The input shaft of an oil-filled gearbox takes 3.75 N m at 1,400 rpm, in either direction, from a motor that must slide out by hand, and carries the first pinion; we need 6,000 a year. From its front end, a 17 x 40 x 12 mm ball bearing sits at 0 to 12 mm, a 30 x 55 x 13 mm one that locates the shaft at 25.5 to 38.5 mm, both 0.01 mm tight, and a 30 mm oil seal at 41 to 48 mm, with a 40 mm opening between the bearings. The pinion's 11.03 mm shank enters 14.5 mm deep from the front and brings 600 N of tooth force, 8 mm ahead of that end, and 120 N of thrust either way, while the motor's 19 mm shaft reaches in from behind to 15.5 mm, with a 6 x 6 mm key from 21.5 to 49.5 mm.

Two bearings have to carry an overhung pinion, and the motor must plug in behind it. The front bearing sees 600 x 40 / 26 = 923 N.

The shaft is turned from 20MnCr5, case hardened for a hard track under the seal lip, and ground on its seats. The pinion's shank is 0.03 mm tight in the 11 mm bore and swells the nose by about 0.02 mm, so the front seat is ground to 16.99 mm and ends at 17.01.

A 23 mm collar touches only the front bearing's inner ring and keeps the 35 mm collar behind it 1 mm clear of the rest. That larger collar and a circlip groove hold the rear bearing against thrust both ways.

The motor's bore is 19.03 mm, for a sliding fit. A 26 mm relief, 3 mm long, gives the keyway tool room to run out. The rear end tapers by 1.5 mm in radius over 3.3 mm, so the seal lip slides on undamaged.

The part in FreeCAD (millimetres):

```python
"""Input shaft."""

import FreeCAD as App
import Part
from FreeCAD import Vector
from math import dist


def rect(x0, x1, y0, y1):
    return [(x0, y0), (x1, y0), (x1, y1), (x0, y1)]


K5 = 0.01
F7 = 0.03
TRACK = "seal track"  # such a step has a long, shallow lead-in for the lip
SWELL = 0.02  # the pinion, pressed in first, widens the nose by this much and so makes its bearing tight
INPUT_STEPS = [(17 + K5 - SWELL, 12), (23, 1), (35, 12.5), (30 + K5, 26, TRACK)]
INPUT_BORES, INPUT_MOUTH = [(11, 0, 15), (26, 15, 18), (19 + F7, 18, 51.5)], 1.2  # pinion seat, relief, IEC 80 shaft: diameter, from, to; chamfer
KEYS = {5: (5, 3, 2.3), 6: (6, 3.5, 2.8), 8: (7, 4, 3.3), 10: (8, 5, 3.3)}  # DIN 6885, by width: height, depth in the shaft, in the hub
CLIPS = {18: (1.2, 17, 3.9), 20: (1.2, 19, 4), 30: (1.5, 28.6, 5), 35: (1.5, 33, 5.6),
         47: (1.75, 49.5, 6.4), 72: (2.5, 75, 7.8)}  # DIN 471 and 472: thickness, groove, lug
CLIP_SEATS = {"nose": (35, 78.5), "output": (30, 184), 3: (20, 112.5), "input": (30, 38.5), "fan": (18, 264)}  # size, place on its shaft


def turned(outline):
    """A closed outline of (radius, z), revolved."""
    points = [Vector(r, 0, z) for r, z in outline]
    face = Part.Face(Part.makePolygon(points + points[:1]))
    return face.revolve(Vector(0, 0, 0), Vector(0, 0, 1), 360)


def stepped(steps):
    """The outline (radius, z) of a stepped shaft, with a lead-in on each outer corner."""
    sizes, points, z = [0, *[step[0] / 2 for step in steps], 0], [], 0
    for i, (d, length, *track) in enumerate(steps, 1):
        for other, end, way in (i - 1, z, 1), (i + 1, z + length, -1):
            rise = sizes[i] - sizes[other]
            foot = sizes[i] - (min(1.5, rise) if track or rise < 0.1 else min(1.5 if d >= 25 and not sizes[other] else 0.5, rise / 4))
            corner = [(r, end + way * (2.2 if track else 1) * (r - foot)) for r in (foot, sizes[i])]
            points += corner[::way] if rise > 0 else [(sizes[i], end)]
        z += length
    return [p for p, before in zip(points, [(0, 0), *points]) if dist(p, before) > 1e-6]


def shaft(steps, clips=()):
    outline = stepped(steps)
    body = turned([(0, 0), *outline, (0, outline[-1][1])])
    for size, z in map(CLIP_SEATS.get, clips):
        body = body.cut(turned(rect(CLIPS[size][1] / 2, size, z, z + CLIPS[size][0] + 0.1)))
    return body


body = shaft(INPUT_STEPS, clips=["input"])
for d, z0, z1 in INPUT_BORES:
    body = body.cut(Part.makeCylinder(d / 2, z1 - z0, Vector(0, 0, z0)))
d, z0, z1 = INPUT_BORES[-1]
body = body.cut(Part.makeBox(d / 2 + KEYS[6][2], 6, z1 - z0, Vector(0, -3, z0)))
body = body.cut(Part.makeCone(d / 2 - INPUT_MOUTH, d / 2 + INPUT_MOUTH, 2 * INPUT_MOUTH, Vector(0, 0, z1 - 2 * INPUT_MOUTH)))

result = body.removeSplitter()
Part.show(result)
```
